We need 5,000 a year of the sliding air tube in a chip mounter's vacuum nozzle. Positions are from the nozzle's rear face, with the tube fully out. It runs in a 3 mm bore that ends at 16.5 mm, starts no further back than 2.5 mm, and gives 2.5 mm inward. A fixed 1.47 mm pin crosses the bore at 10.1 mm; it must stop the tube at both ends, hold its angle within 1.5° and take 100 N.

The front end is at 25.7 mm and takes a tip's 1.81 mm stem, 3 mm long, bonded in. A plastic collar from 23.6 to 25.1 mm carries 1.3 N of spring force forward. The spring is 3.2 mm inside and starts at 16.5 mm. The tip's face, at 31 mm, may move 0.05 mm sideways. The tube must seal 90 kPa and feed a 0.31 mm² port. Assembly sets its angle from behind.

The fit is both guide and seal, so the tube is stainless 420, hardened and ground centreless. A 2.985 mm journal leaves 0.015 mm of play over about 13 mm, which lets the tip move 0.024 mm to either side. The journal runs on to 19.4 mm, so it still centres the spring's end coil when fully in.

Two slots, 1.5 mm wide and 3.97 mm long, give 3.97 - 1.47 = 2.5 mm of travel and ±0.7° of turn, and stay inside the bore. The rear air way is 2.3 mm, which leaves 1.0 mm² beside the pin. At the neck's 1.85 mm it would leave 0.29 mm², less than the port.

The neck is 2.5 mm outside. Its 1.85 mm bore is also the tip's socket, with 0.04 mm for the bond. A 2.8 mm rib, 0.6 mm wide, holds the collar against the spring. A notch across the rear end, in line with the slots, takes the assembly key.

CAD program (CadQuery, mm):

```python
"""Plunger, the sliding air tube. Its origin is its own rear end, 3 mm ahead of the nozzle's rear face; +Z points to the tip.

Sizes named _Z run from the nozzle's rear face, with the tube fully out.
"""

import math
import cadquery as cq

STROKE = 2.5  # of the cushion
EDGE = 0.1  # broken edges
LEAD_IN = 0.3  # at bores and shaft ends
BORE_D = 3  # air port, and the plunger's guide
PIN_Z = 10.1
PIN_HOLE_D = 1.5
PIN_PLAY = 0.03  # in the slots; it lets the tube turn 1.3 degrees in all
PLUNGER_Z = 3  # fully in, it still ends 0.5 mm inside the nozzle's rear face
SLIDE_PLAY = 0.015  # 0.01 to 0.02, paired with the honed bore, and wiped with oil at each cleaning
JOURNAL_D = BORE_D - SLIDE_PLAY
JOURNAL_Z = 19.4  # the journal stays inside the spring's end coil, and centres it
NECK_D = 2.5
NOSE_Z = 25.7
AIR_D, AIR_DEPTH = 2.3, 11.5  # leaves 1 mm2 for the air to pass the pin
SOCKET_D = 1.85  # air way in the neck, and the tip's seat
RIB_D, RIB_W = 2.8, 0.6  # locks the collar against the spring
SLOT_W = PIN_HOLE_D
SLOT_TRAVEL = STROKE - PIN_PLAY  # between the centres of the slot's ends
NOTCH_W, NOTCH_DEPTH = 1.2, 1  # a key in it clocks the plunger while tip and pin are fitted
COLLAR_Z = 23.6
COLLAR_BACK = 0.4  # plastic behind the rib
DRILL_POINT = 140  # carbide drills
PLUNGER_L = NOSE_Z - PLUNGER_Z
JOURNAL_L = JOURNAL_Z - PLUNGER_Z
RIB_AT = COLLAR_Z + COLLAR_BACK - PLUNGER_Z
SLOT_AT = PIN_Z + STROKE / 2 - PLUNGER_Z


def point_length(d):
    """How far a drill's point reaches beyond its full diameter."""
    return d / 2 / math.tan(math.radians(DRILL_POINT / 2))


def drilled_section(d, start, depth):
    """Half section of a blind hole that is drilled upward from start."""
    return [(0, start), (d / 2, start), (d / 2, start + depth), (0, start + depth + point_length(d))]


plunger = (
    cq.Workplane("XZ")
    .polyline([
        (0, 0), (JOURNAL_D / 2 - EDGE, 0), (JOURNAL_D / 2, LEAD_IN),
        (JOURNAL_D / 2, JOURNAL_L - (JOURNAL_D - NECK_D) / 2), (NECK_D / 2, JOURNAL_L),
        (NECK_D / 2, RIB_AT), (RIB_D / 2, RIB_AT), (RIB_D / 2, RIB_AT + RIB_W), (NECK_D / 2, RIB_AT + RIB_W),
        (NECK_D / 2, PLUNGER_L), (0, PLUNGER_L),
    ])
    .close()
    .revolve(360, (0, 0, 0), (0, 1, 0))
)

# Air way: wide from the rear, narrow through the neck
socket = cq.Workplane("XY").circle(SOCKET_D / 2).extrude(PLUNGER_L)
air_way = (
    cq.Workplane("XZ")
    .polyline(drilled_section(AIR_D, 0, AIR_DEPTH))
    .close()
    .revolve(360, (0, 0, 0), (0, 1, 0))
)
plunger = plunger.cut(socket).cut(air_way).faces(">Z").edges().chamfer(EDGE)

# Guide slots through both walls: their ends are the two stops, their flanks hold the tube's angle
slots = (
    cq.Workplane("YZ")
    .center(0, SLOT_AT)
    .slot2D(SLOT_TRAVEL + SLOT_W, SLOT_W, 90)
    .extrude(JOURNAL_D, both=True)
)

# Clocking notch across the rear end, in line with the slots
notch = cq.Workplane("YZ").slot2D(2 * NOTCH_DEPTH, NOTCH_W, 90).extrude(JOURNAL_D, both=True)

result = plunger.cut(slots).cut(notch)
```
